For the neck of a reception robot: the fixed part in which the head's hollow sleeve turns.

Datum: the underside of the plate that it hangs from, on the neck's axis; z up.

- Plate: 3 mm thick, 41.2 mm hole, four M3 clearance holes on a 48 mm circle at 45, 135, 225 and 315°.
- Two bearings, 25 × 37 × 7, at z = -16 to -9 and -4.5 to 2.5; static rating 2.6 kN.
- The lower bearing is fitted here first. The upper one arrives already pressed onto the sleeve, under a gear wheel that hides its outer ring from any tool. No pressing force may run through its balls.
- An angle sensor is screwed on from below: two M3, 16 mm apart across x, at x = -22.3 and z = -16.
- Worst load: 56 N sideways at the crown, 272 mm up, where the robot starts to tip.
- Twenty a year.

The crown's lever is long and the bearings are close: 56 × 284.5 / 11.5 = 1.4 kN on the upper one, within its 2.6 kN. On a seat 37 mm wide and 7 long that is under 6 MPa, so aluminium will do. The part is turned from 6061-T6.

The body is 56 mm across and 16 high, wide enough for M3 threads from both faces, 7 mm deep. A spigot of 41 mm stands 2.5 mm into the plate and centres the neck; it leaves 2 mm of wall round the upper bearing.

The two seats differ on purpose. The lower is 36.98 mm, for a light press by the outer ring. The upper is 37.02 mm, so its bearing slides in with the sleeve and no force crosses the balls; retaining compound fills the play. Between them a 34 mm bore leaves a shoulder, 4.5 mm high, and the head's weight rests on it.

The part in FreeCAD (millimetres):

```python
"""Yaw housing."""

import math
import FreeCAD as App
import Part
from FreeCAD import Vector

SIDES = (-1, 1)  # left, right
PITCH = {3: 0.5, 4: 0.7, 5: 0.8, 6: 1, 8: 1.25}
BREAK = 0.3
TIGHT = 0.02
YAW_MAGNET = (32, 25, 4)
READER_SIZE, READER_SCREWS, READER_GAP = (10, 23, 7), 16, 1.3
YAW_BEARING = (25, 28.8, 37, 7)
YAW_PCD = 48
YAW_HOUSING_OUT = [(56, -16, 0), (41, 0, 2.5)]
YAW_SEAT_PLAY = 0.02  # the upper seat is H7: its bearing comes on the sleeve, and slides in with no force on the balls
YAW_HOUSING_IN = [(YAW_BEARING[2] - TIGHT, -16, -9), (34, -9, -4.5), (YAW_BEARING[2] + YAW_SEAT_PLAY, -4.5, 2.5)]


def sin(degrees):
    return math.sin(math.radians(degrees))


def cos(degrees):
    return math.cos(math.radians(degrees))


def polar(r, degrees):
    return r * cos(degrees), r * sin(degrees)


def rod(d, z0, z1):
    """A cylinder from z0 to z1."""
    return Part.makeCylinder(d / 2, abs(z1 - z0), Vector(0, 0, min(z0, z1)))


def tapped_hole(size, depth, pitch=None):
    """A blind tapped hole, down from the origin; the drill goes three pitches deeper."""
    pitch = pitch or PITCH[size]
    thread = rod(size, 1, -depth)
    drill = rod(size - pitch, 0, -depth - 3 * pitch)
    height = 0.3 * (size - pitch)
    tip = Part.makeCone(0, (size - pitch) / 2, height, Vector(0, 0, -depth - 3 * pitch - height))
    return thread.multiFuse([drill, tip]).removeSplitter()


def circle_of(d, count, start, at=(0, 0)):
    return [(at[0] + x, at[1] + y) for x, y in (polar(d / 2, start + 360 * k / count) for k in range(count))]


def contour(steps, way, edge=BREAK):
    """Radius and height along the outside (way 1) or the bore (-1) of a turned piece, with its edges broken."""
    points = []
    for k, (d, z0, z1) in enumerate(steps):
        low, high = (not 0 <= j < len(steps) or way * (d - steps[j][0]) > 0 for j in (k - 1, k + 1))
        points += [(d / 2 - way * edge, z0), (d / 2, z0 + edge)] if low else [(d / 2, z0)]
        points += [(d / 2, z1 - edge), (d / 2 - way * edge, z1)] if high else [(d / 2, z1)]
    return points


def turned(outside, bore, edge=BREAK):
    points = contour(outside, 1, edge) + contour(bore, -1)[::-1]
    profile = Part.makePolygon([Vector(r, 0, z) for r, z in points + points[:1]])
    return Part.Face(profile).revolve(Vector(0, 0, 0), Vector(0, 0, 1), 360)


YAW_SCREWS = circle_of(YAW_PCD, 4, 45)
YAW_THREAD = 7
YAW_READER = App.Placement(
    Vector(-(YAW_MAGNET[0] + READER_SIZE[0]) / 2 - READER_GAP, 0, YAW_HOUSING_OUT[0][1]),
    App.Rotation(Vector(1, 0, 0), 180),
)  # under the housing
READER_HOLES = [App.Placement(Vector(0, s * READER_SCREWS / 2, 0), App.Rotation()) for s in SIDES]

housing = turned(YAW_HOUSING_OUT, YAW_HOUSING_IN)
hole = tapped_hole(3, YAW_THREAD)
holes = [hole.translated(Vector(x, y, 0)) for x, y in YAW_SCREWS]
holes += [hole.transformed((YAW_READER * at).toMatrix()) for at in READER_HOLES]
housing = housing.cut(holes)

result = housing
Part.show(result)
```
